The core carries the flux and the cast conductors of a four-pole cage rotor running at about 1,610 rpm.

It turns in a stator with a 48 mm bore, 24 slots and a 60 mm core, and is pressed on a shaft seat of 20.03 mm. Aluminium A356 is poured through it by gravity to form bars and end rings. The rings are 28 mm inside and 46.6 mm outside, and must cover every bar. This alloy conducts less well than pure aluminium, so plan about 20 mm² for each bar. No melt may escape into the outer surface. The core is hot when poured, and it may be ground afterwards. Torque should be smooth, without a preferred standstill position. 5,000 a year.

Alternating flux calls for thin sheets: M400-50A laminations, stamped and interlocked to 60 mm. Grinding after the pour brings the outside to 47.5 mm, for a 0.25 mm air gap, and the bore to 20 mm, for 0.03 mm of grip.

There are 18 slots. With 24, matching the stator, the teeth could line up and lock at standstill. The stack is also twisted by 15°, one stator slot pitch, so each bar passes a slot edge gradually.

The slots are pear-shaped, which leaves parallel teeth 3.8 mm wide and gives each bar its 20 mm². They reach from 15.8 to 23.2 mm radius and so lie wholly under the end rings. Outside them a closed bridge of about 0.5 mm remains after grinding. It holds the melt in, and is kept thin because flux leaks through it.

CAD program (FreeCAD, mm):

```python
"""Rotor core."""

import math

import FreeCAD as App
import Part
from FreeCAD import Vector

CORE_LONG = 60
STATOR_BORE = 48
AIR_GAP = 0.25
BARS = 18
BAR_CENTRES = (16.8, 21.4)
ROTOR_TOOTH = 3.8
SKEW = 15
ROTOR_BORE = 20

AXIS = Vector(0, 0, 1)
BOTTOM = Vector(0, 0, -CORE_LONG / 2)


def rotor_bars():
    """Pear-shaped bars of 20 mm2 between parallel teeth."""
    slope = math.radians(180 / BARS)
    ends = [(c, c * math.sin(slope) - ROTOR_TOOTH / 2) for c in BAR_CENTRES]
    (foot_top, foot_low), (head_top, head_low) = [
        [Vector(c - r * math.sin(slope), side * r * math.cos(slope), 0) for side in (1, -1)]
        for c, r in ends
    ]
    (foot_c, foot_r), (head_c, head_r) = ends
    section = Part.Wire([
        Part.Arc(foot_top, Vector(foot_c - foot_r, 0, 0), foot_low).toShape(),
        Part.LineSegment(foot_low, head_low).toShape(),
        Part.Arc(head_low, Vector(head_c + head_r, 0, 0), head_top).toShape(),
        Part.LineSegment(head_top, foot_top).toShape(),
    ])
    section.rotate(Vector(0, 0, 0), AXIS, -SKEW / 2)
    section.translate(BOTTOM)

    spine = Part.makePolygon([BOTTOM, -BOTTOM])
    helix = Part.makeHelix(360 / SKEW * CORE_LONG, CORE_LONG, 1)
    helix.translate(BOTTOM)

    sweep = Part.BRepOffsetAPI.MakePipeShell(spine)
    sweep.setAuxiliarySpine(helix, True, 0)
    sweep.add(section)
    sweep.build()
    sweep.makeSolid()
    bar = sweep.shape()
    return [bar.rotated(Vector(0, 0, 0), AXIS, 360 * k / BARS) for k in range(BARS)]


stock = 0

core = Part.makeCylinder(STATOR_BORE / 2 - AIR_GAP + stock, CORE_LONG, BOTTOM)
core = core.cut(Part.makeCylinder(ROTOR_BORE / 2 - stock, CORE_LONG, BOTTOM))
core = core.cut(rotor_bars())

result = core
Part.show(result)
```
